An insulating case carries the snap contacts of a limit switch, up to 10 A at 115 V, inside an earthed housing; 200,000 are needed a year. From the middle of the contacts, with x along the rod's travel and z up (mm), it seats at z = -5.8 on bosses with M3.5 screws at (-16, -10.3) and (16, ±7), 6 mm above the housing's floor, and must shift 0.35 either way along x to set the trip; the rod's 3x3 nose enters at -x and slides 2.4, and a 25x6.1 contact bridge stands across it and jumps 0.7. The rod's keeper, 2.8 wide and from x = 0.9 to 3.4 at rest, reaches down to z = -3.2, and a reset spring of 4.2 mm diameter pushes the rod back from the case's end wall at x = 11. Four 6.6 mm square terminals with M3.5 screws lie at (±7.4, ±9.6), z = 6.9, each with a 4 mm leg going down at x = ±2.25; their wires leave along the middle, an earth screw stands at (-17.4, 8.6), a lid closes the top, and the room is 32 wide and ends at z = 14.7.

The case holds live parts next to arcing contacts and must keep them in line with the rod. PBT with 30% glass insulates, takes up little water and so keeps its size, and the V0 grade puts itself out.

It is an open box, moulded with all its recesses facing up or passing through, so the tool needs no slides. Three ears have slots 4.2 mm long for the 3.5 mm screws, which gives the 0.35 mm of setting either way.

Each terminal lies in a square pocket 6.65 mm wide, which stops it turning as its screw is driven. Its leg passes through a slot in the 2.5 mm floor, so that it can be fixed underneath. Walls rise 5.5 mm above the terminals at the sides and towards the earth screw, with a 13 mm gap in the middle for the wires.

A slot, 3.2 mm wide at the rod, guides its nose. Four 1.6 mm studs are hot-staked over the lid, which saves screws.

The model, in FreeCAD:

```python
"""Switch case. Its four studs are hot-staked over the lid."""

import math

import FreeCAD as App
import Part
from FreeCAD import Vector

SEAT_Z = 9.3
SWITCH_SCREWS = [(-16.5, -10.3), (15.5, -7), (15.5, 7)]
AXIS_Z = 15.1
SWITCH_X, CASE_L, CASE_W, CASE_WALL, CASE_FLOOR, CASE_TOP, EAR_T = -0.5, 25, 29.6, 1.5, -3.3, 6.9, 3
BARRIER_Y, BARRIER_H, LID_T, WIRE_WAY, STUD_D, STUD_Y = 13.2, 5.5, 1.2, 13, 1.6, 4
EARS = [(x - SWITCH_X, y) for x, y in SWITCH_SCREWS]
CASE_Z = SEAT_Z - AXIS_Z
CONTACT_Y = 9.6
CONTACT_GAP = 0.7
FIXED_H = 0.7
MOVING_H = 0.5
BRIDGE_L = 25
BRIDGE_T = 0.6
TERMINAL_X = 7.4
TERMINAL_W = 6.6
TERMINAL_T = 0.8
LEG_W = 4
LEG_X, LEG_H = CONTACT_GAP / 2 + BRIDGE_T / 2 + MOVING_H + FIXED_H, CASE_TOP - CASE_Z
ROD_H = 3
KEEPER_X, KEEPER_W, TRACK_END = 0.9, 2.8, 6.4
CASE_INSIDE = CASE_L / 2 - CASE_WALL


def rectangle(length, width, z):
    x, y = length / 2, width / 2
    return Part.makePolygon([Vector(-x, -y, z), Vector(x, -y, z), Vector(x, y, z), Vector(-x, y, z), Vector(-x, -y, z)])


def slot(length, width, z):
    r = width / 2
    x = length / 2 - r
    return Part.Wire([
        Part.LineSegment(Vector(-x, -r, z), Vector(x, -r, z)).toShape(),
        Part.Arc(Vector(x, -r, z), Vector(x + r, 0, z), Vector(x, r, z)).toShape(),
        Part.LineSegment(Vector(x, r, z), Vector(-x, r, z)).toShape(),
        Part.Arc(Vector(-x, r, z), Vector(-x - r, 0, z), Vector(-x, -r, z)).toShape(),
    ])


def case_outline(length, width, z):
    """Rectangle with corners of radius 1 at full size, less as it tapers."""
    r = 1 - (CASE_L - length) / 2
    x, y = length / 2, width / 2
    a, b = x - r, y - r
    k = r * math.sqrt(0.5)
    return Part.Wire([
        Part.LineSegment(Vector(-a, -y, z), Vector(a, -y, z)).toShape(),
        Part.Arc(Vector(a, -y, z), Vector(a + k, -b - k, z), Vector(x, -b, z)).toShape(),
        Part.LineSegment(Vector(x, -b, z), Vector(x, b, z)).toShape(),
        Part.Arc(Vector(x, b, z), Vector(a + k, b + k, z), Vector(a, y, z)).toShape(),
        Part.LineSegment(Vector(a, y, z), Vector(-a, y, z)).toShape(),
        Part.Arc(Vector(-a, y, z), Vector(-a - k, b + k, z), Vector(-x, b, z)).toShape(),
        Part.LineSegment(Vector(-x, b, z), Vector(-x, -b, z)).toShape(),
        Part.Arc(Vector(-x, -b, z), Vector(-a - k, -b - k, z), Vector(-a, -y, z)).toShape(),
    ])


def tapered(outline, length, width, height, taper):
    """Drafted block from z = 0 to height; a positive taper narrows it."""
    d = 2 * abs(height) * math.tan(math.radians(taper))
    return Part.makeLoft([outline(length, width, 0), outline(length - d, width - d, height)], True, True)


def pocket(length, width, depth, x, y):
    return Part.makeBox(length, width, depth, Vector(x - length / 2, y - width / 2, CASE_TOP - depth))


def make_case_moulding(stud_l):
    # for rod and bridge
    depth = CASE_TOP - CASE_FLOOR
    spaces = [
        tapered(rectangle, length, width, -depth, 0.6).translated(Vector(0, y, CASE_TOP))
        for length, width, y in [
            (2 * CASE_INSIDE + 0.15, 10.4, 0),
            (7, 13, 0),
            (2 * (LEG_X + TERMINAL_T) + 0.25, BRIDGE_L + 0.8, 0),
            (7, 3, -CONTACT_Y),
            (7, 3, CONTACT_Y),
        ]
    ]
    room = spaces[0].multiFuse(spaces[1:]).removeSplitter()
    post = tapered(slot, 5.2, 3.2, -depth, -0.6).rotated(Vector(0, 0, 0), Vector(0, 0, 1), 90)
    for x in (-TERMINAL_X, TERMINAL_X):  # posts under the studs
        for y in (-STUD_Y - 1, STUD_Y + 1):
            room = room.cut(post.translated(Vector(x, y, CASE_TOP)))
    # track for the rod's keeper, and bed of the reset spring
    bed = Part.makeBox(CASE_INSIDE, KEEPER_W + 2.6, 1, Vector(KEEPER_X + 0.1, -(KEEPER_W + 2.6) / 2, CASE_FLOOR))
    track = Part.makeBox(2 * TRACK_END, KEEPER_W + 0.2, 1, Vector(-TRACK_END, -(KEEPER_W + 0.2) / 2, CASE_FLOOR))
    room = room.cut(bed.cut(track))

    case = tapered(case_outline, CASE_L, CASE_W, CASE_TOP + BARRIER_H - CASE_Z, 0.6).translated(Vector(0, 0, CASE_Z))
    # insulating walls stay beside the terminals, and toward the earth screw
    inside = tapered(rectangle, CASE_L, 2 * BARRIER_Y, BARRIER_H, -0.6)
    inside.translate(Vector(CASE_L / 2 - CASE_INSIDE, 0, CASE_TOP))
    wire_way = tapered(rectangle, 2 * CASE_L, WIRE_WAY, BARRIER_H, -0.6).translated(Vector(0, 0, CASE_TOP))
    case = case.cut(inside.fuse(wire_way))

    for x, y in EARS:
        ear = tapered(slot, 11.2, 6.4, EAR_T, 1).translated(Vector(x - (2.5 if x > 0 else -2.5), y, CASE_Z))
        # slots: the switch is slid to trip at 15 degrees of the lever before it is screwed tight
        hole = tapered(slot, 4.2, 3.7, EAR_T, -1).translated(Vector(x, y, CASE_Z))
        case = case.fuse(ear.cut(hole))
    case = case.removeSplitter().cut(room)

    for y in (-CONTACT_Y, CONTACT_Y):  # a pocket for each terminal, and a slot for its leg
        case = case.cut(pocket(2 * TERMINAL_X, LEG_W + 0.4, TERMINAL_T, 0, y))
        case = case.cut(pocket(7.2, LEG_W + 0.4, 2 * TERMINAL_T + 0.1, 0, y))
        for side in (-1, 1):
            case = case.cut(pocket(TERMINAL_W + 0.05, TERMINAL_W + 0.05, TERMINAL_T, side * TERMINAL_X, y))
            case = case.cut(pocket(TERMINAL_T + 0.04, LEG_W + 0.04, LEG_H, side * (LEG_X + TERMINAL_T / 2), y))
            case = case.cut(Part.makeCone(2.3, 2.3 - depth * math.tan(math.radians(0.6)), depth,
                                          Vector(side * TERMINAL_X, y, CASE_TOP), Vector(0, 0, -1)))

    # guide for the rod's nose
    guide = tapered(rectangle, 4, ROD_H + 0.36, -CASE_TOP - ROD_H / 2 - 0.1, 0.6)
    case = case.cut(guide.translated(Vector(-CASE_INSIDE, 0, CASE_TOP)))

    studs = [
        Part.makeCylinder(STUD_D / 2, stud_l, Vector(x, y, CASE_TOP))
        for x in (-TERMINAL_X, TERMINAL_X) for y in (-STUD_Y, STUD_Y)
    ]
    return case.multiFuse(studs).removeSplitter()


case = make_case_moulding(LID_T)
heads = [
    Part.makeCone(1.5, 1.1, 0.7, Vector(x, y, CASE_TOP + LID_T))
    for x in (-TERMINAL_X, TERMINAL_X) for y in (-STUD_Y, STUD_Y)
]

result = case.multiFuse(heads).removeSplitter()
Part.show(result)
```
